One of these at each corner of a toy quadcopter holds the motor and the rotor's bearings, and the craft lands on it. That makes 400,000 a year. Datum: rotor axis, x outboard, ground z 0, mm.

- Motor: 7 x 20, upright at x -12.65, top face z 25, two 0.6 leads from its lower end, which leave inboard at y 3.3, z 23.3. It needs air, and a worn one must come out. The gear mesh depends on that 12.65.
- Two ball bearings, 1.5 x 4 x 2, on the axis, outer faces at z 12.5 and 26. The lower one takes 0.4 N of lift.
- Body shells: they meet at z 25 and clamp the frame with 1.4 screws at x 15.2 and x -24, between bosses that both end at z 25; the lower bosses have nests 3.5 across and 1 deep, with slots 2.6 wide toward the rotor axis. The frame passes down through the lower shell's floor, z 20.2 to 21.1, in an opening of radius 6.1 round the motor and 10.4 round the rotor axis. Ribs of both shells also close on z 23 and 25 at y ±12.2.

The whole craft, 1 N, may come down on one corner. Use is outdoors, in damp air.

The gears sit right above the upper bearing, so one mould half forms its seat and the motor's, which keeps their distance true. Nylon is tough enough for landings in thin walls; in damp air it swells a little and opens the mesh, which has to be tested.

The motor's sleeve, 11.5 across with 0.65 walls, goes down to the ground and is the foot. Inside, three ribs grip the motor. The one toward the rotor is backed by two webs and sets the distance; the other two give by about 0.15 and press the motor against it. Ledges carry it at z 5, and a hole in the floor lets a pin push it out. Side slots, drawn by two slides, bring air.

The bearings press into the ends of a 6 mm tower, in 3.96 seats. The lower one bears upward on a shoulder, which takes the lift.

Eyes 1 mm thick lie in the nests, under the upper bosses. A ring 2 high lies between the shells' ribs and stops the frame from rolling.

The part in FreeCAD (millimetres):

```python
"""Pod frame."""

import math
import FreeCAD as App
import Part
from FreeCAD import Vector

SEAM = 25  # height of the joint between the shells
DRAFT, DEEP_DRAFT = 0.7, 0.55  # degrees, on bosses, ribs and bores, and on the deep ones of the drives
LUG_X = 15.2
SCREW_D = 1.4
BOSS_D = 3.3
SPIGOT = 1
NECK_X = -24
COMB_SLOT = 1.1
WIRE_Z = 23.3
NECK_LANE = 3.3
MODULE = 0.3
PINION_TEETH = 14
GEAR_TEETH = 70
MESH_PLAY = 0.05
MOTOR_X = -MODULE * (PINION_TEETH + GEAR_TEETH) / 2 - MESH_PLAY
MOTOR_D = 7
MOTOR_L = 20
BEARING_D = 4
BEARING_W = 2
PRESS, CRUSH = 0.04, 0.2  # interference: of the bearings' seats, which a shoulder secures, and of the ribs round the motor
TOWER_D, TOWER_Z = 6, (12.5, 26)
FOOT_D, FRAME_WALL, RING_R, RING_H = 11.5, 0.65, 11.9, 2
MOTOR_RIBS, LEAD_FENCE, PUSH_HOLE = (0, 118, 242), 156, (2.4, 2, -60)  # degrees round the motor; diameter, radius, degrees
VENTS, VENT_W = ((-0.7, 8, 18), (2.3, 11, 18)), 1.3  # in the foot: x from the motor, bottom, top
WEB_Y, WEB_EDGE = 2.7, ((-8.5, 1.2), (2.3, 11))  # the two webs from foot to tower, and their lower edge (x, z)


def polar(r, angle):
    return Vector(r * math.cos(math.radians(angle)), r * math.sin(math.radians(angle)), 0)


def peg(d, tip, root, draft=DRAFT):
    """A boss, pin or core pin along z: d across at its tip, wider toward its root."""
    height = abs(root - tip)
    base, direction = Vector(0, 0, tip), Vector(0, 0, root - tip)
    if not draft:
        return Part.makeCylinder(d / 2, height, base, direction)
    wide = d + 2 * height * math.tan(math.radians(draft))
    return Part.makeCone(d / 2, wide / 2, height, base, direction)


def seat(d, floor, mouth, lead=0.3):
    """A parallel bore with a lead-in chamfer at its mouth."""
    return peg(d, floor, mouth, 0).fuse(peg(d, mouth - math.copysign(lead, mouth - floor), mouth, 40))


def rib(length, width, tip, root, draft=DRAFT):
    """A rib, length along x: its size at the tip, wider toward its root."""
    more = 2 * abs(root - tip) * math.tan(math.radians(draft))
    wires = []
    for m, z in ((0, tip), (more, root)):
        x, y = (length + m) / 2, (width + m) / 2
        wires.append(Part.makePolygon([Vector(-x, -y, z), Vector(x, -y, z), Vector(x, y, z), Vector(-x, y, z), Vector(-x, -y, z)]))
    return Part.makeLoft(wires, True, True)


def foot_room():
    """The inside of the foot: ribs grip a 7 mm motor and carry it on ledges; its leads run up between one of them and a fence."""
    room = peg(FOOT_D - 2 * FRAME_WALL, 1, SEAM, DEEP_DRAFT)
    room = room.makeFillet(0.6, [min(room.Edges, key=lambda e: e.CenterOfMass.z)])
    ribs = [(a, 4.2, 3.4) for a in MOTOR_RIBS] + [(LEAD_FENCE, 5, 1.8)]
    for angle, r, length in ribs:
        wall = rib(length, 0.6, SEAM, 1, DEEP_DRAFT).translated(Vector(r, 0, 0))
        room = room.cut(wall.rotated(Vector(0, 0, 0), Vector(0, 0, 1), angle))
    # the rib between the webs is stiff and sets the mesh; the other two give and press the motor against it
    room = room.fuse(seat(MOTOR_D - CRUSH, SEAM - MOTOR_L, SEAM, 0.5).translated(Vector(CRUSH / 2, 0, 0)))
    # a pin pushes a worn motor out here
    room = room.fuse(peg(PUSH_HOLE[0], 0, 1).translated(polar(*PUSH_HOLE[1:])))
    return room.removeSplitter()


def lead_notch():
    """In the foot's rim: it pinches the motor's leads over their channel while the motor is pressed in"""
    return rib(3.2, COMB_SLOT, WIRE_Z - 1, SEAM + 0.1).translated(Vector(MOTOR_X - 4.6, NECK_LANE, 0))


def frame_vents(sides=(1, -1)):
    """Slots in the foot and a hole in each web, drawn sideways."""
    vents = []
    for side in sides:
        across = App.Rotation(Vector(1, 0, 0), -90 * side)
        for x, z0, z1 in VENTS:
            place = App.Placement(Vector(MOTOR_X + x, 0, (z0 + z1) / 2), across)
            vents.append(rib(VENT_W, z1 - z0, 3.6, 12).transformed(place.toMatrix()))
        place = App.Placement(Vector(-5, 0, 12.5), across)
        vents.append(peg(1.2, 1.9, 12).transformed(place.toMatrix()))
    return vents


(x0, z0), (x1, z1) = WEB_EDGE
slope = (z1 - z0) / (x1 - x0)
corners = [(x0 - 2, z0 - 2 * slope), (x1 + 2, z0 - 4), (x1 + 2, z1 + 2 * slope), (x0 - 2, z0 - 2 * slope)]
below = Part.Face(Part.makePolygon([Vector(x, -5, z) for x, z in corners])).extrude(Vector(0, 10, 0))
webs = [rib(2 * x1 + 6.8, 0.6, z0, SEAM, DEEP_DRAFT).translated(Vector(-3.4, y, 0)).cut(below) for y in (WEB_Y, -WEB_Y)]

foot = peg(FOOT_D, 0, SEAM, DEEP_DRAFT)
foot = foot.makeFillet(1.4, [min(foot.Edges, key=lambda e: e.CenterOfMass.z)])
foot = foot.translated(Vector(MOTOR_X, 0, 0))

# ring and spokes
ring_base = Vector(0, 0, SEAM - RING_H)
ring = Part.makeCylinder(RING_R, RING_H, ring_base).cut(Part.makeCylinder(RING_R - 0.9, RING_H, ring_base))
spoke = Part.makeBox(9, 0.9, RING_H, Vector(7 - 9 / 2, -0.9 / 2, SEAM - RING_H))
spokes = [spoke.rotated(Vector(0, 0, 0), Vector(0, 0, 1), angle) for angle in (-90, 0, 90)]

# eyes, clamped between the shells' bosses
eyes = []
for eye, root in ((LUG_X, RING_R - 0.5), (NECK_X, MOTOR_X - 5)):
    centre = Vector(eye, 0, SEAM - SPIGOT)
    arm = Part.makeBox(abs(eye - root), 2.3, SPIGOT, Vector(min(eye, root), -2.3 / 2, SEAM - SPIGOT))
    lug = Part.makeCylinder(BOSS_D / 2, SPIGOT, centre).fuse(arm)
    eyes.append(lug.cut(Part.makeCylinder(SCREW_D / 2 + 0.1, SPIGOT, centre)))

tower = [peg(TOWER_D - 0.2, TOWER_Z[0], SEAM, DEEP_DRAFT), peg(TOWER_D, TOWER_Z[1], SEAM)]

frame = foot
for piece in [ring] + spokes + eyes + webs + tower:
    frame = frame.fuse(piece)
frame = frame.removeSplitter()

cuts = [
    peg(3.15, TOWER_Z[0], TOWER_Z[1]),
    seat(BEARING_D - PRESS, TOWER_Z[0] + BEARING_W, TOWER_Z[0], 0.25),
    seat(BEARING_D - PRESS, TOWER_Z[1] - BEARING_W, TOWER_Z[1], 0.25),
    foot_room().translated(Vector(MOTOR_X, 0, 0)),
    lead_notch(),
] + frame_vents()
for tool in cuts:
    frame = frame.cut(tool)

result = frame.removeSplitter()
Part.show(result)
```
